The last link of a robot arm: it turns with the final joint and offers tools a face with a set bolt pattern.

Datum: tool face z = 0, arm toward −z.
- Tools need a 31.5 mm pilot bore at least 3 mm deep, six M4 threads 8 mm deep on a 49 mm circle from 30°, and a slip hole for a 4 mm dowel on that circle at 0°. It must lie flat on the face.
- The joint's output face is at z = −30. It has four M4 threads on a 58 mm circle from 45°, and two 4 mm dowels, 4.5 mm proud, at radius 29 mm and ±67.5°.
- The output's rim, 69.96 mm across, runs back to z = −40.5 and must be covered. The fixed arm, 82 mm across, begins at z = −41.5.
- Payload 5 kg; peak joint torque 28 Nm.
- 100 a year.

This is a ring between two bolt patterns, turned from 6061-T6, then milled, drilled, reamed, tapped and anodised.

It is 78 mm across, inside the arm's outline. A skirt with a 70 mm bore runs back over the output's rim to z = −40.5 and leaves 1 mm to the fixed arm.

The two dowels take the joint's torque: 28 / (2 × 0.029) = 483 N each, or 38 MPa in shear. Their holes are 4.03 mm, a slip fit. Four M4 × 30 screws go in from the tool side. Their heads are sunk 6.5 mm, so the tool lies flat, and 6.5 mm of thread is left for the joint.

The 31.5 mm pilot is 7 mm deep. Behind it the bore opens to 41 mm, which saves weight and still leaves 2 mm beside the tool threads. Twenty shallow flutes, 1 mm deep and 25 mm long, run round the outside.

The part in build123d (millimetres):

```python
"""Tool flange. It is bolted to the face of J6's output, and its skirt covers that flange."""

import math
from dataclasses import dataclass
from build123d import *

CLEAR = {2: 2.4, 2.5: 2.9, 3: 3.4, 4: 4.5, 5: 5.5, 6: 6.6, 8: 9}  # ISO 273 clearance holes
COUNTERBORE = {3: 6.5, 4: 8, 5: 10, 6: 11, 8: 15}
PITCH = {2: 0.4, 2.5: 0.45, 3: 0.5, 4: 0.7, 5: 0.8, 6: 1, 8: 1.25}
LEAD_IN = 0.5
DOWEL_PROUD = 4.5
DOWEL_SLIP = 4.03
DOWEL_SPARE = 2.5


@dataclass(frozen=True)
class JointSize:
    """One size of joint cartridge. z = 0 is its seat in the link, and the output faces +z."""
    name: str
    gear: int  # strain wave size
    ratio: int
    d: int  # over the reducer
    spline_d: int
    spline_pcd: int
    spline_h: int
    flex_d: int
    bearing_h: int
    stator_d: int
    rotor_d: int
    rotor_seat: int
    motor_h: int
    mount_screw: int
    flange_screw: int
    mount_count: int  # the reducer's bolt circles, as sold
    spline_count: int
    link_count: int
    board_d: int

    pcd = property(lambda j: j.d - 6)
    housing_d = property(lambda j: j.stator_d + 5)
    spline_z = property(lambda j: SHIELD_TOP + HAT_T + 1 + j.bearing_h)
    flange_z = property(lambda j: j.spline_z + j.spline_h)
    face = property(lambda j: j.flange_z + FLANGE_T)
    mouth = property(lambda j: j.face - SOCKET - LINK_GAP)
    back = property(lambda j: -j.motor_h - BACK_WALL)
    brake_z = property(lambda j: j.back - BRAKE_H)
    board_z = property(lambda j: j.brake_z - SPACER_H)
    stack_z = property(lambda j: 6 - j.motor_h)
    wave_z = property(lambda j: j.spline_z - 2)
    shaft_z = property(lambda j: j.brake_z - 4)
    tube_z = property(lambda j: j.brake_z - 7.5)
    hat_r = property(lambda j: j.d / 2 - 7.5)  # where the flexspline's bolted rim ends and its diaphragm begins
    mount_angles = property(lambda j: range(15 * j.heavy, 360, 360 // j.mount_count))
    mount_holes = property(lambda j: [polar(j.pcd / 2, a) for a in j.mount_angles])
    spline_holes = property(lambda j: circle_of(j.spline_pcd, j.spline_count, 180 / j.spline_count))
    link_holes = property(lambda j: circle_of(j.d - 12, j.link_count, 180 / j.link_count))
    dowel_angles = property(lambda j: [side * (90 - 90 / j.link_count) for side in (-1, 1)])  # not opposite, so the link fits one way only
    dowels = property(lambda j: [polar(j.d / 2 - 6, a) for a in j.dowel_angles])
    heavy = property(lambda j: j.board_d == HEAVY_BOARD_D)
    board_holes = property(lambda j: circle_of(j.board_d - 10, 3, 90))
    brake_d = property(lambda j: j.board_d - 3)
    pad_r = property(lambda j: j.board_d / 2 - 4)
    core_d = property(lambda j: 2 if j.heavy else 1.3)  # the motor's ETFE cores, 1.5 or 0.5 mm2
    core_pitch = property(lambda j: CORE_PITCH if j.heavy else 4.6)


BOARD_D = 55
HEAVY_BOARD_D = 64
SMALL = JointSize("Small", 14, 80, 70, 50, 44, 6, 35, 11, 50, 29, 19, 25, 25, 16, 8, 8, 4, BOARD_D)
SHIELD_TOP = 5
HAT_T = 3
BACK_WALL = 6
FLANGE_T = 9
FLANGE_PILOT = 1.5
SOCKET = FLANGE_T + FLANGE_PILOT
LINK_GAP = 1
CORE_PITCH = 6
BRAKE_H = 10
SPACER_H = 9
WRIST_TO_FLANGE = 118
J6_SEAT = 53
TOOL_D, TOOL_WALL, TOOL_PCD, TOOL_PILOT, TOOL_BORE, TOOL_SINK = 78, 7, 49, 31.5, 41, 6.5  # six M4 and a dowel on 49 mm
FLUTES, FLUTE_D, FLUTE_DEPTH, FLUTE_L = 20, 9.525, 1, 25
FLUTE_PCD, TOOL_DOWEL = TOOL_D + FLUTE_D - 2 * FLUTE_DEPTH, [(TOOL_PCD / 2, 0)]
CUT = Mode.SUBTRACT
MIDDLE_POINT = [(0, 0)]


def polar(r, angle):
    return (r * math.cos(math.radians(angle)), r * math.sin(math.radians(angle)))


def circle_of(pcd, count, start=0):
    return [polar(pcd / 2, start + 360 * k / count) for k in range(count)]


def outline(points, plane=Plane.XY):
    """A closed sketch. A third number at a corner is its radius or, if negative, its chamfer."""
    with BuildSketch(plane) as sketch:
        with BuildLine():
            Polyline(*[p[:2] for p in points], close=True)
        make_face()
        for x, y, size in (p for p in points if len(p) == 3):
            corner = sketch.vertices().sort_by_distance((x, y, 0))[0]
            fillet(corner, size) if size > 0 else chamfer(corner, -size)
    return sketch.sketch


def spin(points, plane=Plane.XY, mode=Mode.ADD):
    """Revolves a profile of (radius, height) about the plane's normal."""
    revolve(outline(points, Plane(plane.origin, x_dir=plane.x_dir, z_dir=-plane.y_dir)), Axis(plane.origin, plane.z_dir), mode=mode)


def boss(d, z0, z1, at=MIDDLE_POINT, plane=Plane.XY, mode=Mode.ADD):
    with BuildSketch(plane.offset(z0)) as sketch:
        with Locations(*at):
            Circle(d / 2)
    extrude(sketch.sketch, z1 - z0, dir=plane.z_dir, mode=mode)


def holes(d, z0, z1, at=MIDDLE_POINT, plane=Plane.XY):
    boss(d, z0, z1, at, plane, CUT)


def tapped(d, z0, z1, at=MIDDLE_POINT, plane=Plane.XY):
    """Blind threads from z0 to z1; the tap drill runs three pitches further."""
    holes(d, z0, z1, at, plane)
    holes(round(d - PITCH[d] + 0.01, 1) if d > 3 else d - PITCH[d], z1, z1 + math.copysign(3 * PITCH[d], z1 - z0), at, plane)


def counterbored(d, top, bottom, at, plane=Plane.XY, sink=None):
    holes(CLEAR[d], top, bottom, at, plane)
    holes(COUNTERBORE[d], top, top + math.copysign(sink or d + 0.5, bottom - top), at, plane)


seat, bore = J6_SEAT + SMALL.face - WRIST_TO_FLANGE, SMALL.d / 2
start = seat - SOCKET
with BuildPart() as part:
    spin([(bore, start, -LEAD_IN), (TOOL_D / 2, start, -LEAD_IN), (TOOL_D / 2, 0, -1.5), (TOOL_PILOT / 2, 0, -LEAD_IN), (TOOL_PILOT / 2, -TOOL_WALL), (TOOL_BORE / 2, -TOOL_WALL), (TOOL_BORE / 2, seat, -LEAD_IN), (bore, seat)])
    holes(FLUTE_D, 0, -FLUTE_L, circle_of(FLUTE_PCD, FLUTES))
    counterbored(4, 0, seat, SMALL.link_holes, sink=TOOL_SINK)
    holes(DOWEL_SLIP, seat, seat + DOWEL_PROUD + DOWEL_SPARE, SMALL.dowels)
    tapped(4, 0, -8, circle_of(TOOL_PCD, 6, 30))
    holes(DOWEL_SLIP, 0, -DOWEL_PROUD - DOWEL_SPARE, TOOL_DOWEL)

result = part.part
```
